The nose of our driverless carrier has a step that needs its top plate. Measure from the nose's front face (x = 0, rearward) and the centre plane.

Below stand a front skirt with R100 corners and, behind it, side plates; outer faces are 1,340 apart. On top stands the housing's front wall, 12.7 thick, its outer face at x = 72, with R150 corners, ending at x = 232 on both sides. All are welded.

Inside the housing the drive wheels sweep a circle of 422 mm radius about x = 529.

A 0.8 kg safety scanner stands at x = 36 on a wedge, 3.7 thick at its middle, that tips it 4° nose-down. It has four M5 threads in its foot, on 32 (along) x 68. Its lead drops 58 to the left of it, through a snap-in grommet for a 20 mm hole. Two P-clips with M5 screws hold that lead from below at x = 78, 220 and 370 to the left. We need 30 a year.

The wheels leave little room: they come to x = 107. I end the plate at x = 97, which keeps 10 mm free and still gives the 12.7 mm wall a full seat with 12 mm inside it for a weld. Along the flanks the same 25 mm lap goes on, so the plate becomes a U, open to the wheels.

It is laser-cut from 9.5 mm S235, with R100 outer corners to match the skirt. That thickness gives the M5 clip threads a good hold without nuts.

The scanner's screws come from below. Their holes are drilled and countersunk at 4°, square to the tipped foot; straight holes would bend the screws under their heads. The countersinks bring the heads level with the underside, within 0.4 mm. The lead has its own 20 mm hole for the grommet.

The model, in CadQuery:

```python
"""Ledge top. Its x = 0 lies 6 ahead of the nose's front face, so each x is 6 more than in the brief; y runs to the right, and z = 0 is the underside."""

import math
import cadquery as cq

WALL_T = 12.7
LIGHT_T = 9.53
CLEAR = {3: 3.4, 4: 4.5, 5: 5.5, 6: 6.6, 8: 9, 10: 11, 12: 13.5, 16: 17.5, 20: 21, 24: 25}
SINK = 2.24  # countersink across, in screw diameters (ISO 10642)
SIDES = (-1, 1)  # near and far; x runs to the rear
WIDTH = 1340
LEDGE_X = 6
LEDGE_R = 100
LEDGE_LAP = 25
FRONT_X, FRONT_R, FRONT_END = 78, 150, 238
SCANNER_DUCT_D = 20
SCANNER_X = 42
SCANNER_SCREWS = (32, 68)
SCANNER_LEAD_Y = -58
SCANNER_DIP = 4
WEDGE_T = 3.7
LEDGE_SCREWS = [(FRONT_X + WALL_T / 2, y) for y in (-220, -370)]


def corners(size, at=(0, 0)):
    return [(at[0] + i * size[0] / 2, at[1] + j * size[1] / 2) for i in SIDES for j in SIDES]


def holes(points, d):
    return cq.Workplane("XY").pushPoints(points).circle(d / 2).extrude(LIGHT_T)


SCANNER_FOOT = cq.Location((0, 0, WEDGE_T), (0, 1, 0), -SCANNER_DIP)
SCANNER_HEADS = [(x, y, -(WEDGE_T + LIGHT_T + x * math.sin(math.radians(SCANNER_DIP))) / math.cos(math.radians(SCANNER_DIP))) for x, y in corners(SCANNER_SCREWS)]  # under the ledge


def countersunk_screw():
    """A screw's clearance, with its head at z = 0 and its shank upwards."""
    r, head_r = CLEAR[5] / 2, SINK * 5 / 2
    return (
        cq.Workplane("XZ")
        .polyline([(0, -2 * LIGHT_T), (head_r, -2 * LIGHT_T), (head_r, 0), (r, head_r - r), (r, 2 * LIGHT_T), (0, 2 * LIGHT_T)])
        .close()
        .revolve(360, (0, 0, 0), (0, 1, 0))
    )


opening = (
    cq.Workplane("XY", origin=(FRONT_X + LEDGE_LAP, 0, 0))
    .box(WIDTH, WIDTH - 2 * LEDGE_LAP, LIGHT_T, centered=(False, True, False))
    .edges("|Z")
    .fillet(FRONT_R - LEDGE_LAP)
)

top = (
    cq.Workplane("XY", origin=(LEDGE_X, 0, 0))
    .box(FRONT_END - LEDGE_X, WIDTH, LIGHT_T, centered=(False, True, False))
    .edges("|Z and <X")
    .fillet(LEDGE_R)
    .cut(opening)
    .cut(holes([(SCANNER_X, SCANNER_LEAD_Y)], SCANNER_DUCT_D))
    .cut(holes(LEDGE_SCREWS, 5))
)

screw = countersunk_screw().val()
for head in SCANNER_HEADS:
    place = cq.Location((SCANNER_X, 0, LIGHT_T)) * SCANNER_FOOT * cq.Location(head)
    top = top.cut(cq.Workplane(obj=screw.moved(place)))

result = top
```
